Between the windings of a 234 V motor and its earthed steel core, each slot needs an insulating lining that stands class F heat (155 °C) and the pull of wires being drawn in. The stack is 70 mm long. Measured from the shaft's axis, a slot runs from radius 26.2 to 38.5 between parallel teeth and widens from 4.6 to 8.9 mm, with 3 mm corners at its floor; a separate wedge will close the mouth and lap the lining's legs from inside. Every motor has 18 slots, which makes 36,000 pieces a year.

Class F and sharp steel edges call for aramid paper, here 0.25 mm thick. It is die cut as a plain strip and folded warm over a round form.

The liner has a single round fold of 3.7 mm radius, which touches both teeth and the slot's floor. Two folds would follow the corners more closely, but each crease weakens paper where the wires press on it. The legs lie flat on the teeth and end at radius 26.5, just inside the tooth tips, so the wedge has a long leg to lap.

At 75 mm it stands out 2.5 mm from each end of the stack. That keeps the wires off the sharp edge of the last sheet as they turn out of the slot.

The part in CadQuery (millimetres):

```python
"""Slot liner. A strip of aramid paper with one round fold; its legs reach up to the tips of the teeth."""

import math
import cadquery as cq

SHEET_T = 0.5
SHEETS = 140
SLOTS = 18
TOOTH_W = 4.6
SLOT_BOTTOM = 38.5
LINER_T, LINER_CUFF, LINER_TOP, VARNISH_T = 0.25, 2.5, 26.5, 0.03
STACK_L = SHEETS * SHEET_T
SLOT_PITCH = 360 / SLOTS
FOLD_X = (SLOT_BOTTOM + TOOTH_W / 2) / (1 + math.sin(math.radians(SLOT_PITCH / 2)))  # the liner's fold touches both teeth and the slot's floor
FOLD_R = SLOT_BOTTOM - FOLD_X - VARNISH_T


def polar(r, angle, z=0.0):
    return cq.Vector(r * math.cos(math.radians(angle)), r * math.sin(math.radians(angle)), z)


def slot_half_width(x, inset=0.0):
    """Half a slot's width at x along it, between parallel teeth."""
    half = math.radians(SLOT_PITCH / 2)
    return x * math.tan(half) - (TOOTH_W / 2 + inset) / math.cos(half)


outer = cq.Vector(FOLD_X, 0) + polar(FOLD_R, 90 + SLOT_PITCH / 2)
inner = cq.Vector(FOLD_X, 0) + polar(FOLD_R - LINER_T, 90 + SLOT_PITCH / 2)
outer_half = slot_half_width(LINER_TOP, VARNISH_T)
inner_half = slot_half_width(LINER_TOP, VARNISH_T + LINER_T)

liner = (
    cq.Workplane("XY")
    .workplane(offset=-LINER_CUFF)
    .moveTo(LINER_TOP, outer_half)
    .lineTo(outer.x, outer.y)
    .threePointArc((FOLD_X + FOLD_R, 0), (outer.x, -outer.y))
    .lineTo(LINER_TOP, -outer_half)
    .lineTo(LINER_TOP, -inner_half)
    .lineTo(inner.x, -inner.y)
    .threePointArc((FOLD_X + FOLD_R - LINER_T, 0), (inner.x, inner.y))
    .lineTo(LINER_TOP, inner_half)
    .close()
    .extrude(STACK_L + 2 * LINER_CUFF)
)

result = liner
```
